A four-way air valve is a drum closed by a bolted cover. Inside, a vane on a central shaft shuts against fixed frames and parts two air streams. Design the seal under the cover. It must also stop air from creeping between the streams along the cover.

Positions are from the shaft's axis; 0° runs through the two dowels.

- Body rim and cover: 404 outside; drum bore 350.
- Eight M8 screws on a 380 circle, the first at 22.5°. Two 6 mm dowels at ±190.
- The frames' edges end level with the rim. They lie along two lines at +45° and −45°, within 9 mm either side of each line.
- The 25 mm shaft turns through the centre.
- The cover's ports, between those lines, stay open.
- Up to 300 °C and 14 kPa.
- 50 a year.

At 300 °C rubber is ruled out, so this is 2 mm mica sheet. It is laser-cut, which makes the odd outline no dearer to set up than a plain ring.

The outer ring fills the rim, from 350 to 404 mm, with eight 9 mm screw holes and two 6.6 mm holes that slip over the dowels.

A plain ring would leave a 2 mm slit between the frames and the cover, and wet air would cross there into dry. Two spokes at ±45° fill it. They are 21 mm wide, so they cover the 18 mm band that holds the frames, with 1.5 mm to spare on each side.

The spokes meet in a 50 mm hub with a 26 mm hole, which leaves the shaft free by half a millimetre all round. Ring, spokes and hub are one piece, so no joint lies in the leak path, and the quadrants between stay open for the ports.

CAD program (CadQuery, mm):

```python
"""Diverter gasket. Its spokes seal the seats to the cover."""

import cadquery as cq

BOTH = (1, -1)
GASKET_T = 2
VALVE_D = 356
VALVE_T = 3
VALVE_FLANGE = (404, 380, 8)
VANE_SEAL_T = 6
VANE_SWING = 90
VANE_SEAT_T = 6
SHAFT_D = 25
BOSS_D = 50
BOSS_BORE = SHAFT_D + 1
CLEAR = {4: 4.5, 5: 5.5, 6: 6.6, 8: 9, 10: 11, 12: 13.5}

VALVE_BORE = VALVE_D - 2 * VALVE_T
VALVE_DOWELS = [(s * VALVE_FLANGE[1] / 2, 0) for s in BOTH]

flange_d, bolt_circle_d, bolts = VALVE_FLANGE

flange = (
    cq.Workplane("XY")
    .circle(flange_d / 2)
    .circle(VALVE_BORE / 2)
    .polarArray(bolt_circle_d / 2, 180 / bolts, 360, bolts)
    .circle(CLEAR[8] / 2)
    .pushPoints(VALVE_DOWELS)
    .circle(CLEAR[6] / 2)
    .extrude(GASKET_T)
)

spoke = cq.Workplane("XY").box(
    VALVE_D, VANE_SEAL_T + 2 * VANE_SEAT_T + 3, GASKET_T, centered=(True, True, False)
)

gasket = cq.Workplane("XY").circle(BOSS_D / 2).extrude(GASKET_T)
for s in BOTH:
    gasket = gasket.union(spoke.rotate((0, 0, 0), (0, 0, 1), s * VANE_SWING / 2))
gasket = gasket.cut(cq.Workplane("XY").circle(BOSS_BORE / 2).extrude(GASKET_T))
gasket = gasket.union(flange)

result = gasket
```
